- The supply terminal of a 10 kV transformer, held in the end of an epoxy post.
- Datum: the post's outer end face, with the axis pointing outward. Earthed steel lies 120 mm behind it, and no bare live metal may come closer.
- Inside the post, an earthed insert's tip lies 88 mm behind the datum; keep 30 mm of resin before it.
- The post is 45 mm across at its head, narrows to 36 at 24 mm depth and thickens again behind.
- Outside, an M10 thread takes a stack of tag, lug, nuts and washers 34 mm high, plus the customer's M10 lug.
- Cable pull: 100 N sideways, 23.5 mm from the seat of the stack. Tightening the inner nut also twists the part.
- Current 14.4 A; tests 35 kV for a minute and 75 kV impulse.
- 900 a year.

Everything is round about one axis, so stud, collar and shank are turned in one piece from free-cutting brass. No joint can then work loose inside the resin.

The M10 stud stands 48 mm beyond the collar, which leaves 14 mm for the customer's lug. A 3 mm relief lets the thread run out. Its 7.7 mm root is the weakest section: 100 × 23.5 N mm on 44.8 mm³ gives about 52 MPa.

The collar, 22 × 2.5 mm, lies on the post's face and takes the clamping force, so the 120 mm of air stays whole.

The 14 mm shank reaches 56 mm deep, past the post's narrow part and into its thicker body, where the cable's bending is better carried. That leaves 88 − 56 = 32 mm of resin before the earthed insert. The shank's end has a 5 mm radius, because a sharp edge would concentrate the field there. A knurl from 12 to 34 mm deep resists the nut's twist, and a groove 11 mm in diameter resists pull-out. The program draws the shank smooth, so the knurl must be called for when the part is ordered.

CAD program (CadQuery, mm):

```python
"""Post terminal. The supply's stud M10, in one piece with its collar and a knurled shank that is cast into the post below z = 0.
The knurl is not drawn; it runs from z = -12 to z = -34."""

import cadquery as cq

LEAD_IN = 1
POST_STUD_L, COLLAR_D, COLLAR_T = 48, 22, 2.5
SHANK_D, SHANK_L, SHANK_R = 14, 56, 5  # it reaches into the post's thick body, and screens the air at the collar
SHANK_GROOVE = (11, 40, 6)
RELIEF_D = 7.7
RELIEF_W = 3

groove_d, groove_at, groove_w = SHANK_GROOVE
terminal = (
    cq.Workplane("XZ")
    .polyline([
        (0, -SHANK_L),
        (SHANK_D / 2, -SHANK_L),
        (SHANK_D / 2, -groove_at - groove_w),
        (groove_d / 2, -groove_at - groove_w),
        (groove_d / 2, -groove_at),
        (SHANK_D / 2, -groove_at),
        (SHANK_D / 2, 0),
        (COLLAR_D / 2, 0),
        (COLLAR_D / 2, COLLAR_T),
        (RELIEF_D / 2, COLLAR_T),
        (RELIEF_D / 2, COLLAR_T + RELIEF_W),
        (10 / 2, COLLAR_T + RELIEF_W),
        (10 / 2, COLLAR_T + POST_STUD_L),
        (0, COLLAR_T + POST_STUD_L),
    ])
    .close()
    .revolve(360, (0, 0, 0), (0, 1, 0))
    .faces("<Z").edges().fillet(SHANK_R)
    .faces(">Z").edges().chamfer(LEAD_IN)
)

result = terminal
```
